Link between the shoulder and elbow of a 166 kg welding robot, 400 a year. Datum: shoulder axis (along y); x forward, y left, z up, arm upright.

- Shoulder reducer: 284 mm spigot 37 long, sixteen M12 on 304, seat y = 60, facing right.
- Elbow reducer: the same, at z = 1100, seat y = 245.
- Balancer rod eye, 40 wide, centred on y = 145, on a 35 mm pin at (−180, 0); pulls up to 38.5 kN.
- Shoulder stop: the turret's 84 mm buffer, 230 from the axis and 1° behind straight below it, y = 57 to 87; met at 82° forward and 62° back.
- Elbow stop pin: 30 mm, 50 deep, 243 from the elbow axis, 74° up from forward; seat y = 200, facing right.
- Cable rail: M10 at (−108, 460) and (−125, 619), face y = 329.
- 10 mm setting pins at (184.5, −49.4) and (107.4, 1259.2).
- Each drive peaks at 11.6 kN m; 4.2 kN hangs from the elbow at y = 0.

Two reducer seats 1,100 mm apart and stepped 185 mm sideways call for a curved, closed box. In ductile iron a sand casting gives that in one piece, with ears, lugs and bosses included; a weldment would need many formed plates.

The box has 11 mm walls and measures about 268 by 150 mm at mid-height. Taken as a plain box, it sees about 20 MPa at 11.6 kN m, which leaves room for openings and notches. The hanging load's twist adds about 1 MPa.

Both reducer seats face right, so they can be bored from one side in one setting, which keeps the two axes parallel. Two ears hold the balancer's pin on both sides of the rod eye: 38.5 kN over two 35 mm sections is 20 MPa in shear.

Two cast lugs meet the shoulder buffer. The elbow's stop pin stands in a bored seat. The core is held and emptied through two 60 mm openings, each with a flat rim and four M5 threads for a cap.

The part in CadQuery (millimetres):

```python
"""Lower arm."""

import math
import cadquery as cq

LOWER_ARM = 1100
J2_RANGE = (-60, 80)  # from upright
OVERRUN = 2  # from the end of a range to its hard stop
J2_FACE_Y = -40
J3_FACE_Y = 145
DRAFT = 1.5  # degrees
STOCK = 3  # on cast faces that are machined
LEAD = 0.5  # lead-in chamfers
PLAY = 0.1  # over size, in large seats that an end mill cuts for bought units
ZERO_PIN = 10
PITCH = {3: 0.5, 4: 0.7, 5: 0.8, 6: 1, 8: 1.25, 10: 1.5, 12: 1.75, 16: 2, 20: 2.5}
DRILL_POINT = 0.18  # length of a 140 degree point, in diameters
CENTRE = [(0, 0)]


def polar(radius, degrees, centre=(0, 0)):
    return centre[0] + radius * math.cos(math.radians(degrees)), centre[1] + radius * math.sin(math.radians(degrees))


def circle_of(diameter, count, centre=(0, 0), first=0):
    """Places on a bolt circle."""
    return [polar(diameter / 2, first + 360 * k / count, centre) for k in range(count)]


def bends(corners):
    """For each corner: the corner, the ways in and out, its radius and the angle that it turns left."""
    for before, corner, after in zip([corners[-1], *corners], corners, [*corners[1:], corners[0]]):
        here = cq.Vector(*corner[:2])
        into, out = (here - cq.Vector(*before[:2])).normalized(), (cq.Vector(*after[:2]) - here).normalized()
        yield here, into, out, corner[2] if len(corner) > 2 else 0, math.atan2(into.cross(out).z, into.dot(out))


def grown(corners, by):
    """The outline moved outward all round."""
    hand = math.copysign(1, sum(turn for *_, turn in bends(corners)))
    result = []
    for here, into, out, radius, turn in bends(corners):
        moved = here + (into + out).normalized().cross(cq.Vector(0, 0, 1)) * (hand * by / math.cos(turn / 2))
        result.append((moved.x, moved.y, radius and max(radius + by * hand * math.copysign(1, turn), 1)))
    return result


def arcs(corners):
    """Start, middle and end of the rounding at each corner. Roundings that would overlap just meet."""
    rounds = list(bends(corners))
    wanted = [radius * math.tan(abs(turn) / 2) for *_, radius, turn in rounds]
    share = [(rounds[k][0] - rounds[k - 1][0]).Length / max(wanted[k] + wanted[k - 1], 1e-9) for k in range(len(rounds))]
    for k, (here, into, out, radius, turn) in enumerate(rounds):
        radius *= min(1, share[k], share[(k + 1) % len(rounds)])
        reach = radius * math.tan(abs(turn) / 2)
        rise = (out - into).normalized() * (radius / math.cos(turn / 2) - radius) if reach else cq.Vector(0, 0, 0)
        yield here - into * reach, here + rise, here + out * reach


def outline(workplane, corners):
    """A closed wire through corners (u, v, radius)."""
    rounds = list(arcs(corners))
    here = rounds[0][0]
    wire = workplane.moveTo(here.x, here.y)
    for start, middle, end in rounds:
        if (start - here).Length > 1e-6:
            wire = wire.lineTo(start.x, start.y)
        if (end - start).Length > 1e-6:
            wire = wire.threePointArc((middle.x, middle.y), (end.x, end.y))
        here = end
    return wire.close()


def across(y):
    return cq.Workplane("XZ", origin=(0, y, 0))


def slab(corners, y0, y1):
    return outline(across(y0), corners).extrude(y0 - y1)


def rod(diameter, y0, y1, at=(0, 0)):
    return across(y0).pushPoints([at]).circle(diameter / 2).extrude(y0 - y1)


def turned(profile, at=CENTRE):
    """Round pieces along Y, from a profile of (diameter, y, radius)."""
    half = [(c[0] / 2, *c[1:]) for c in profile]
    piece = outline(cq.Workplane("XY"), half).revolve(360, (0, 0, 0), (0, 1, 0)).val()
    return cq.Workplane("XY").newObject([piece.moved(cq.Location(cq.Vector(x, 0, z))) for x, z in at])


def cut_profile(kind, d, start, end):
    """The turned shape that a round cut takes away."""
    way = math.copysign(1, end - start)
    if kind in ("tap", "port"):
        pitch = 1 if kind == "port" else PITCH[d]
        core, floor = d - pitch, end + way * 2 * pitch
        return [(0, start), (d, start), (d, end), (core, end), (core, floor), (0, floor + way * core * DRILL_POINT)]
    if kind == "ream":
        core, floor = d - 0.2, end + way * 0.5
        return [(0, start), (d, start), (d, end), (core, end), (core, floor), (0, floor + way * core * DRILL_POINT)]
    if kind == "bore":
        return [(0, start), (d + 2 * LEAD, start), (d, start + way * LEAD), (d, end), (0, end)]
    return [(0, start), (d, start), (d, end), (0, end)]


def beam_section(z, y0, y1, front, rear, power):
    """A full, rounded section across Z. Both halves lean in from the parting by twice the draft."""
    y, half, edges = (y0 + y1) / 2, (y1 - y0) / 2, []
    for high in (rear, -front):
        lean = math.tan(math.radians(2 * DRAFT)) * abs(high)
        turns = [k * math.pi / 400 for k in range(401)]
        rise = [abs(math.sin(t)) ** (2 / power) if 0 < k < 400 else 0 for k, t in enumerate(turns)]
        fine = [cq.Vector(-high * r, y + (half - lean * r) * math.copysign(abs(math.cos(t)) ** (2 / power), math.cos(t)), z)
                for t, r in zip(turns, rise)]
        run = [0]
        for a, b in zip(fine, fine[1:]):
            run.append(run[-1] + (b - a).Length)
        points = [fine[0]]
        for k in range(1, 12):
            s = run[-1] * k / 12
            i = sum(r <= s for r in run) - 1
            points.append(fine[i] + (fine[i + 1] - fine[i]) * ((s - run[i]) / (run[i + 1] - run[i])))
        points.append(fine[-1])
        ways = [cq.Vector(-way * high, -lean, 0).normalized() * (run[-1] / 12) for way in (1, -1)]
        edges.append(cq.Edge.makeSpline(points, tangents=ways, parameters=list(range(13)), scale=False))
    return cq.Wire.assembleEdges(edges)


def even_rows(rows, count=24):
    """Rows at even steps, on curves that pass through the given ones and never overshoot them."""
    steps = [b[0] - a[0] for a, b in zip(rows, rows[1:])]
    rates = [[(v - u) / h for u, v in zip(a, b)] for a, b, h in zip(rows, rows[1:], steps)]
    slopes = [rates[0], *([2 * p * q / (p + q) if p * q > 0 else 0 for p, q in zip(a, b)] for a, b in zip(rates, rates[1:])), rates[-1]]
    for i in range(count):
        s, k = i * sum(steps) / (count - 1), 0
        while k < len(steps) - 1 and s > steps[k]:
            s, k = s - steps[k], k + 1
        t, h = s / steps[k], steps[k]
        yield [(1 + 2 * t) * (1 - t) ** 2 * a + t * (1 - t) ** 2 * h * p + t * t * (3 - 2 * t) * b + t * t * (t - 1) * h * q
               for a, b, p, q in zip(rows[k], rows[k + 1], slopes[k], slopes[k + 1])]


def beam(rows):
    """A smooth upright solid through rows (z, y0, y1, depth ahead, depth behind, fullness)."""
    return cq.Workplane(obj=cq.Solid.makeLoft([beam_section(*row) for row in even_rows(rows)]))


REDUCER_BODY, REDUCER_FLANGE_Z, REDUCER_CASE_BOLTS = 284, 100, (304, 16)


def case_bolts(centre=(0, 0)):
    return circle_of(*REDUCER_CASE_BOLTS, centre, 180 / REDUCER_CASE_BOLTS[1])


J2_ZERO = polar(191, -15)
J2_BUFFER_ANGLE, J2_BUFFER_OUTSIDE = 269, 84
J3_BUFFER_RADIUS, J3_BUFFER_ANGLE, J3_BUFFER_PIN = 243, 74, 30
STOP_SEAT = 50


def stop_lug(turned_by, side, corners):
    """A lug that the buffer touches when it has come round so far. Corners are (along the buffer's radius, behind the lug's face, radius)."""
    angle = J2_BUFFER_ANGLE + turned_by
    return [(*polar(side * (J2_BUFFER_OUTSIDE / 2 + v), angle + 90, polar(u, angle)), radius) for u, v, radius in corners]


J3_AT = (0, LOWER_ARM)
ROOT_Y, HEAD_Y = J2_FACE_Y + REDUCER_FLANGE_Z, J3_FACE_Y + REDUCER_FLANGE_Z
ARM_ROWS = [(-52, 84, 236, 114, 114, 6), (100, 74, 240, 120, 120, 6), (220, 68, 244, 130, 130, 5), (350, 74, 256, 138, 138, 4.5), (520, 100, 276, 134, 134, 4.5),
            (640, 142, 292, 134, 134, 4.5), (760, 176, 306, 130, 130, 4.5), (915, 196, 326, 140, 138, 4.5)]
HEAD_ROWS = [(1010, 198, 344, 168, 170, 4), (1100, 198, 348, 184, 186, 4), (1200, 198, 340, 172, 152, 3.6), (1290, 198, 300, 146, 52, 3)]
ARM_WALL = 11
CRANK_PIN = (-180, 0)  # the balancer pulls here
EAR_Y = (124, 166, 190)
ROOT_CAP_AT, ROOT_CAP_Y = (-28, 28), 248
WAIST_CAP_AT, WAIST_CAP_Y = (0, 600), 108  # closes the core's second print
CAP_CIRCLE = 76
RAIL_Y = 329
RAIL_AT, RAIL_TILT = (-52, 385), 6
RAIL_HOLES = [(-48, 80), (-48, 240)]
RAIL_SCREWS = [polar(math.hypot(*p), math.degrees(math.atan2(p[1], p[0])) + RAIL_TILT, RAIL_AT) for p in RAIL_HOLES]
HORN = [(146, 1200), (140, 1295, 40), (70, 1368, 20), (-95, 1240), (0, 1200)]
J3_BUFFER_AT, J3_BUFFER_Y = polar(J3_BUFFER_RADIUS, J3_BUFFER_ANGLE, J3_AT), 200
J2_LUG = [(150, 0, 0), (242, 0, 4), (242, 32, 14), (118, 128, 0), (100, 60, 0)]
J3_ZERO = (192, 56)  # radius and angle
ZERO_BOSSES = [(J2_ZERO, 89, 110), (polar(*J3_ZERO, J3_AT), 202, 314)]
# kind, size, start, end, places
LOWER_ARM_PORTS = [
    ("port", 10, 120, 102, [(-55, -95), (55, -95)]),
    ("port", 10, 347, 326, [(0, LOWER_ARM - 50), (0, LOWER_ARM + 50)])]
LOWER_ARM_CUTS = [
    ("mill", 400, ROOT_Y - STOCK, ROOT_Y, CENTRE),
    ("bore", REDUCER_BODY + PLAY, ROOT_Y, ROOT_Y + 40, CENTRE),
    ("tap", 12, ROOT_Y, ROOT_Y + 24, case_bolts()),
    ("mill", 330, HEAD_Y - STOCK, HEAD_Y, [J3_AT]),
    ("bore", REDUCER_BODY + PLAY, HEAD_Y, HEAD_Y + 40, [J3_AT]),
    ("tap", 12, HEAD_Y, HEAD_Y + 24, case_bolts(J3_AT)),
    ("mill", 56, J3_BUFFER_Y - STOCK, J3_BUFFER_Y, [J3_BUFFER_AT]),
    ("bore", J3_BUFFER_PIN, J3_BUFFER_Y, J3_BUFFER_Y + STOP_SEAT, [J3_BUFFER_AT]),
    ("tap", 8, J3_BUFFER_Y + STOP_SEAT, J3_BUFFER_Y + STOP_SEAT + 18, [J3_BUFFER_AT]),
    *[("mill", 26, outer + STOCK, outer - 2, [at]) for at, _, outer in ZERO_BOSSES],
    *[("ream", ZERO_PIN, outer - 2, inner - 6, [at]) for at, inner, outer in ZERO_BOSSES],
    ("mill", 104, WAIST_CAP_Y - STOCK, WAIST_CAP_Y, [WAIST_CAP_AT]),
    ("tap", 5, WAIST_CAP_Y, WAIST_CAP_Y + 10, circle_of(CAP_CIRCLE, 4, WAIST_CAP_AT)),
    ("mill", 104, ROOT_CAP_Y + STOCK, ROOT_CAP_Y, [ROOT_CAP_AT]),
    ("tap", 5, ROOT_CAP_Y, ROOT_CAP_Y - 10, circle_of(CAP_CIRCLE, 4, ROOT_CAP_AT)),
    ("mill", 60, RAIL_Y + STOCK, RAIL_Y, RAIL_SCREWS),
    ("tap", 10, RAIL_Y, RAIL_Y - 20, RAIL_SCREWS),
    ("mill", 76, EAR_Y[2] + STOCK, EAR_Y[2], [CRANK_PIN]),
    ("bore", 35, EAR_Y[2], 104, [CRANK_PIN]),
    ("tap", 6, EAR_Y[2], EAR_Y[2] - 14, circle_of(54, 4, CRANK_PIN, 45))]


def lower_arm_skin():
    face = ROOT_Y - STOCK
    arm = (
        beam(ARM_ROWS + HEAD_ROWS)
        .union(turned([(0, face), (368, face), (368, 100, 14), (300, 119, 30), (0, 120)]))
        .union(slab([(-150, 60), (178, 30), (172, 250, 6), (150, 256, 6), (138, 330, 20), (100, 400), (-100, 300)], 63, 104))  # web
        .union(slab([(60, 330), (122, 340), (116, 505, 6), (60, 520)], 92, 130))  # pad
    )
    for end, side in zip(J2_RANGE, (-1, 1)):
        arm = arm.union(slab(stop_lug(end + side * OVERRUN, side, J2_LUG), 62, 98))
    ear = [(-100, -48), (-222, -42, 40), (-222, 42, 40), (-100, 90)]
    horn = cq.Solid.makeLoft(
        [outline(across(y), corners).val() for y, corners in [(202, HORN), (262, HORN), (290, grown(HORN, -16))]], True)
    arm = (
        arm.union(slab([(-112, -48, 15), (100, -48, 15), (100, 150, 60), (0, 225, 70), (-112, 150, 60)], 170, 245))
        .union(rod(98, 230, ROOT_CAP_Y + STOCK, ROOT_CAP_AT))
        .union(slab(ear, 92, EAR_Y[0]))
        .union(slab(ear, EAR_Y[1], EAR_Y[2] + STOCK))
        .union(turned([(0, 195), (352, 195, 4), (352, 246, 10), (300, 290), (0, 290)], [J3_AT]))
        .union(cq.Workplane(obj=horn))
        .union(rod(46, J3_BUFFER_Y - STOCK, 210, J3_BUFFER_AT))
    )
    for at, inner, outer in ZERO_BOSSES:
        arm = arm.union(rod(32, inner + 1, outer, at))
    # carries the lower boss over the J2 buffer
    carrier = cq.Workplane("XY", origin=(140, 90, J2_ZERO[1] - 14)).box(J2_ZERO[0] - 140, 18, 28, centered=False)
    arm = arm.union(carrier).union(rod(98, WAIST_CAP_Y - STOCK, 200, WAIST_CAP_AT))
    for boss in RAIL_SCREWS:
        arm = arm.union(turned([(0, 212), (20, 212), (52, 255, 20), (44, RAIL_Y + STOCK), (0, RAIL_Y + STOCK)], [boss]))
    return arm


def lower_arm_rooms():
    """The beam's hollow with its two ways out, and the pockets of both reducers."""
    rows = [(max(z, ARM_ROWS[0][0] + ARM_WALL), y0 + ARM_WALL, y1 - ARM_WALL, front - ARM_WALL, rear - ARM_WALL, n)
            for z, y0, y1, front, rear, n in ARM_ROWS + HEAD_ROWS[:1]]
    return (
        beam(rows)
        .cut(rod(344, 0, 116))
        .cut(turned([(0, 150), (356, 150), (356, 252), (328, 256), (328, 278), (302, 292), (302, 360), (0, 360)], [J3_AT]))
        .cut(cq.Workplane("XY", origin=(-200, 150, 976)).box(400, 210, LOWER_ARM - 976, centered=False))
        .union(rod(60, 200, 300, ROOT_CAP_AT))
        .union(rod(60, 80, 220, WAIST_CAP_AT))
        .union(turned([(0, 20), (278, 20), (278, ROOT_Y + 44, 3), (0, ROOT_Y + 48)]))
        .union(turned([(0, 160), (332, 160), (332, HEAD_Y - STOCK), (278, HEAD_Y - STOCK), (278, 298, 20), (204, 325, 30), (0, 334)], [J3_AT]))
    )


def lower_arm_casting():
    return (
        lower_arm_skin()
        .cut(lower_arm_rooms())
        .cut(slab([(28, 1284, 8), (124, 1246, 8), (124, 1288, 8), (100, 1306, 8), (36, 1306, 8)], 190, 262))  # cores out the horn
    )


arm = lower_arm_casting()
for kind, size, start, end, at in LOWER_ARM_CUTS + LOWER_ARM_PORTS:
    arm = arm.cut(turned(cut_profile(kind, size, start, end), at))

result = arm
```
